A smoking toy blows its puffs with a rubber bellows, worked by a crank at 150 rpm. You design the piece between them. It has to push and pull with 2.3 N over a stroke of 7 mm.

Datum is the crank's axis and its top face; x runs toward the bellows, y sideways, z up. The crank pin is acetal, 3 mm in diameter, circles at a radius of 3.5 mm and stands 2.9 mm high. Two nylon guides, 14.5 and 31.5 mm along x, leave a passage 8.2 mm wide centred on y = -10, from 0.25 to 2.5 mm high. It is open above until the bellows' bracket is screwed down over it.

The bellows lies along x at y = -10, 17 mm high. At mid-stroke its closed end is at x = 45.5 mm and faces away from the crank. A rubber button stands on that end, with a neck 5.3 mm in diameter and 2.2 long and a larger head. The button should go in without tools. No grease; 100,000 a year.

Pin, guides and link rub on every stroke without grease, so the link is acetal, moulded in one piece. That runs well on the nylon guides, but the pin is acetal too, and dry acetal on acetal squeaks and wears faster. The link therefore needs a self-lubricating grade, with PTFE or silicone in it.

A slot across the stroke turns the pin's circle into a straight push. It is 3.2 mm wide and 11 mm long, enough for the pin's 7 mm of sideways travel. The stem is 8 mm wide and 2 thick, and slides in the two guides. They stand 17 mm apart, so the twist from the pin, which runs up to 13.5 mm to the side of the stem's middle, costs at most 2.3 × 13.5 / 17 = 1.8 N at each.

At the far end an upright 12 mm wide rises to the bellows. Its top is a fork with a round seat of 5.7 mm, open upward. The button's neck drops in from above, and the fork, about 2 mm thick there, both pushes and pulls.

The force acts 15.7 mm above the stem's middle, which bends the stem with 36 N mm, or 36/5.33 = 7 MPa. That is low for acetal, even over many strokes.

CAD program (build123d, mm):

```python
"""Pump link. A slotted head on the crank pin, a stem in the guide, and a fork that pushes and pulls the bellows by its button.

Turned half round from the brief's datum: here the crank's axis stands at x = 27.5, y = 0, its top face is at z = 52, and the bellows lies toward -x.
"""

import math
from build123d import *

DRAFT = 0.7
CORE_DRAFT = 0.5
PLAY = 0.2
TURRET_X = 27.5
THROW = 3.5
CRANK_PIN_D = 3
LINK_Z, LINK_WIDTH, PUMP_Y, PUMP_Z = (52.3, 54.3), 8, 10, 69
PUSHER_T, PUSHER_WIDTH = 2, 12
BRACKET_X = 7.5
BELLOWS_FOLDS = 4
BELLOWS_PITCH = 5
BELLOWS_CUFF, BELLOWS_END, BUTTON_R = 3.5, 2, 2.65


def tan(degrees):
    return math.tan(math.radians(degrees))


def between(x0, x1, y0, y1):
    """The corners of a rectangle."""
    (x0, x1), (y0, y1) = sorted((x0, x1)), sorted((y0, y1))
    return [(x0, y0), (x1, y0), (x1, y1), (x0, y1)]


def around(x, y, width, height):
    return between(x - width / 2, x + width / 2, y - height / 2, y + height / 2)


def shrunk(outline, inset):
    """A polygon with each side moved inward, running anticlockwise."""
    points = [Vector(*p) for p in outline]
    if sum(a.cross(b).Z for a, b in zip(points, points[1:] + points[:1])) < 0:
        points.reverse()
    moved = []
    for before, point, after in zip(points[-1:] + points, points, points[1:] + points[:1]):
        a, b = (Vector(0, 0, 1).cross(way.normalized()) for way in (point - before, after - point))
        moved.append(point + (a + b) * (inset / (1 + a.dot(b))))
    return [(p.X, p.Y) for p in moved]


def level(z, way=1):
    """A plane at height z that looks up or down; looking down, its y is reversed."""
    return Plane((0, 0, z), x_dir=(1, 0, 0), z_dir=(0, 0, way))


def pad(outline, height, on=Plane.XY, corner=0, edge=0, inset=0, draft=DRAFT):
    """A drafted block on a polygon, with round corners and a round top edge. With inset: the room inside it."""
    plan = Face(Wire.make_polygon(shrunk(outline, inset)))
    if corner > inset:
        plan = plan.fillet_2d(corner - inset, plan.vertices())
    block = Solid.extrude(plan, Z * (height - inset))
    if draft:
        block = block.draft(block.faces().sort_by(Axis.Z)[1:-1], Plane.XY, draft)
    if edge > inset:
        block = block.fillet(edge - inset, block.faces().sort_by(Axis.Z)[-1].edges())
    return on.location * block


def post(start, way, length, d, draft=0):
    """A round pin or hole that narrows by its draft along its way."""
    on = Plane(start, z_dir=way)
    return Solid.make_cone(d / 2, d / 2 - length * tan(draft), length, on) if draft else Solid.make_cylinder(d / 2, length, on)


def prism(outline, on, start, end):
    """A polygon drawn straight through, from start to end along the plane's normal."""
    return pad(outline, end - start, on.offset(start), draft=0)


X = Vector(1, 0, 0)
Z = Vector(0, 0, 1)
BELLOWS_LENGTH = BELLOWS_CUFF + BELLOWS_FOLDS * BELLOWS_PITCH + BELLOWS_END
PUSHER_X = BRACKET_X - BELLOWS_LENGTH

(low, top), half = LINK_Z, BUTTON_R + PLAY
height, middle = PUMP_Z + 5 - top, PUSHER_X - PUSHER_T / 2
with BuildPart() as link:
    with BuildSketch(Plane.XY.offset(low)):
        Polygon(*between(middle, TURRET_X, PUMP_Y - LINK_WIDTH / 2, PUMP_Y + LINK_WIDTH / 2), align=None)
        with Locations((middle, PUMP_Y)):
            RectangleRounded(PUSHER_T + 2, PUSHER_WIDTH + 1, 0.8)
        with Locations((TURRET_X, (PUMP_Y + LINK_WIDTH / 2 - THROW - 4) / 2)):
            RectangleRounded(CRANK_PIN_D + 4.4, PUMP_Y + LINK_WIDTH / 2 + THROW + 4, 2)
        with Locations((TURRET_X, 0)):
            SlotCenterToCenter(2 * THROW + 0.8, CRANK_PIN_D + PLAY, rotation=90, mode=Mode.SUBTRACT)
    extrude(amount=top - low)
    add(pad(around(middle, PUMP_Y, PUSHER_T + 0.2, PUSHER_WIDTH), height, level(top), draft=CORE_DRAFT))
    slot = [(PUMP_Y - half, PUMP_Z), (PUMP_Y + half, PUMP_Z), (PUMP_Y + half + 0.5, PUMP_Z + 6), (PUMP_Y - half - 0.5, PUMP_Z + 6)]
    add([post((middle - 2, PUMP_Y, PUMP_Z), X, 4, 2 * half), prism(slot, Plane.YZ, middle - 2, middle + 2)], mode=Mode.SUBTRACT)

result = link.part
```
